Inside a servo motor, seven loose leads must get from the winding to the rear without touching the spinning shaft. This part guides them and holds their two sockets. Heights are from the winding's connection board, x and y from the motor's axis.

- Leads: three of 1.6 mm and two of 1.1 mm at 330 V and 24 V; two of 0.8 mm from a sensor, which must stay apart. All arrive from outside, beyond x = -30, and turn in 17 to 30 mm above the board.
- Potting resin stands 4.9 mm deep on the board and can hold the foot.
- Sockets: tails 6.5 x 11.3 mm at (-29, -3.6) and 6.5 x 5.1 mm at (-29, 6.7), their undersides at about 54 mm.
- A bearing hub of 22.3 mm radius stands beside it from 42 to 60 mm. The end shield's floor starts at 60 mm.
- Up to 150 °C.
- 5,000 a year.

Two groups of leads that must not meet call for two chambers, and 150 °C beside a winding calls for PPS with glass. The piece is moulded upright, so the core forms both chambers in one pull.

At its foot the duct is 10 x 22 mm with 1.2 mm walls, centred at x = -29. It narrows upward by 0.5° inside and out. At the top the chambers are 6.6 mm deep and 11.4 and 5.2 mm wide, a close fit for the sockets' tails. The wall between them grows from 1 mm at the foot to 2 mm.

The outer side is cut away beyond x = -30 up to 31 mm, so the leads can bend in from outside. The inner side stays closed toward the shaft.

It ends at 57.9 mm, short of the shield's floor, and passes the bearing hub with about 2 mm to spare. The resin grips its lowest 4.9 mm, so it needs no screws.

The model, in OpenSCAD:

```openscad
/* Lead duct. It keeps the stator's leads off the shaft and the sensor's apart from the rest, and carries their sockets up through the rear shield.
The face of the connection board, from which the brief gives heights, lies at z = 271.1. */

$fn = 96;

STACK_Z = 197;
STACK_L = 66;
BOBBIN_END = 6.5;
BOARD_T = 1.6;
BOARD_Z = STACK_Z + STACK_L + BOBBIN_END;
DUCT_X = -29;
DUCT = [10, 22];
DUCT_WALL = 1.2;
DUCT_DRAFT = 0.5;
DUCT_Z = [BOARD_Z + BOARD_T, 329];   // foot and top
DUCT_MOUTH = [-30, 302];             // its outer side is open beyond that x, up to that z
WINDING_WAY = [-3.6, 12.4];          // the duct's two chambers: middle and width
SENSOR_WAY = [6.7, 6.2];
eps = 0.01;


// A prism on a rounded rectangle at z = 0 that narrows upwards; it runs on by over at both ends.
module tapered(size, r, length, angle, over = 0) {
    hull()
        for (x = [-1, 1], y = [-1, 1])
            translate([x * (size[0] / 2 - r), y * (size[1] / 2 - r), -over])
                cylinder(h = length + 2 * over,
                         r1 = r + over * tan(angle),
                         r2 = r - (length + over) * tan(angle));
}


// The two chambers, and the mouth at their foot through which the leads enter.
module duct_hollow() {
    foot = DUCT_Z[0];
    top = DUCT_Z[1];
    for (way = [WINDING_WAY, SENSOR_WAY])
        translate([DUCT_X, way[0], foot])
            tapered([DUCT[0] - 2 * DUCT_WALL, way[1]], 0.8, top - foot, DUCT_DRAFT, eps);

    mouth_x = DUCT_MOUTH[0];
    mouth_top = DUCT_MOUTH[1];
    rotate([90, 0, 0])
        linear_extrude(2 * DUCT[1], center = true)
            polygon([
                [mouth_x - DUCT[0], foot - eps],
                [mouth_x + eps * tan(3), foot - eps],
                [mouth_x - (mouth_top - foot) * tan(3), mouth_top],
                [mouth_x - DUCT[0], mouth_top]
            ]);
}


difference() {
    translate([DUCT_X, 0, DUCT_Z[0]])
        tapered(DUCT, 0.8 + DUCT_WALL, DUCT_Z[1] - DUCT_Z[0], DUCT_DRAFT);
    duct_hollow();
}
```
